A chiller's fan sucks 340 m³/h through a condenser, and this shroud must make that air pass the fins instead of slipping round them. It also holds the fan.

In mm, x is from the centreline, y from the case front, z from the floor. The fins fill y 7 to 51 and z 97.7 to 326.3. End plates close both sides, with inner faces at x ±109. Their rear flanges end at y 72 and x ±128, with fixing holes at x ±120, z 110 and 314.

The front frame's rear face is at y 2.7. Above, the deck's flange comes down to z 329; below, the base pan's rises to z 90.

The fan is 205 square with a 196 bore, centred at x 0, z 212. It bolts on from behind with M4 screws on a 170 square. It weighs 1.7 kg; crate shocks reach 3 g. Quantity: 1,000 yearly.

The end plates already close the sides, so the shroud needs only a back, a roof and a floor: one sheet with two bends. It is 1.5 mm galvanised DX51D, laser-cut and bent.

The back stands 21 mm behind the fins. This space lets air from the fins' corners turn toward the round 196 mm hole, which matches the fan's bore.

Roof and floor are 70.3 mm deep. They pass the fins with 0.5 mm of gap and stop 0.5 mm short of the front frame, so little air gets round. The roof's top is at z 328.3, 0.7 mm under the deck's flange.

The back widens to x ±128 to lie on the end plates' flanges, where it has 5 mm screw holes.

The fan at 3 g pulls with 1.7 × 3 × 9.81 = 50 N, shared by four screws. Their clinch nuts sit in 5.4 mm holes, since no spanner reaches between fins and back.

CAD program (CadQuery, mm):

```python
"""Fan shroud. Leads the fan's air through the fins"""

import cadquery as cq

SKIN = 1.2
SHEET = 1.5
INNER_FRONT = SKIN + SHEET
SLIP = 0.5
WIDE_M4 = 5
CLINCH_HOLE = 5.4
TUBE_PITCH = 25.4
HAIRPINS = 9
FIN = (44, HAIRPINS * TUBE_PITCH)
COIL_Z = 212
COIL_HALF = 109
SHROUD_Y = 72
END_LEG = 19
FAN_BORE = 196
FAN_HOLES = 170

FAN_AT = cq.Plane(origin=(0, SHROUD_Y + SHEET, COIL_Z), xDir=(1, 0, 0), normal=(0, 1, 0))


def block(width, depth, height, radius):
    """A block from the shroud's open front, with its two long back edges rounded."""
    return (
        cq.Workplane("XY", origin=(0, INNER_FRONT + SLIP, COIL_Z))
        .box(width, depth, height, centered=(True, False, True))
        .edges("|X and >Y")
        .fillet(radius)
    )


reach, high = SHROUD_Y + SHEET - INNER_FRONT - SLIP, FIN[1] / 2 + SHEET + SLIP
width = 2 * (COIL_HALF - SLIP)

# The back sheet with its top and bottom flanges
channel = block(width, reach, 2 * high, 2 * SHEET).cut(
    block(width, reach - SHEET, 2 * (high - SHEET), SHEET)
)

# The end legs, in one sheet with the back
ends = cq.Workplane(FAN_AT).rect(2 * (COIL_HALF + END_LEG), FIN[1] - 8).extrude(-SHEET)

shroud = (
    channel.union(ends)
    .copyWorkplane(cq.Workplane(FAN_AT))
    .hole(FAN_BORE, 12)
    .copyWorkplane(cq.Workplane(FAN_AT))
    .rarray(2 * (COIL_HALF + 11), 2 * 102, 2, 2)
    .hole(WIDE_M4, 12)
    .copyWorkplane(cq.Workplane(FAN_AT))
    .rarray(FAN_HOLES, FAN_HOLES, 2, 2)
    .hole(CLINCH_HOLE, 12)
)

result = shroud
```
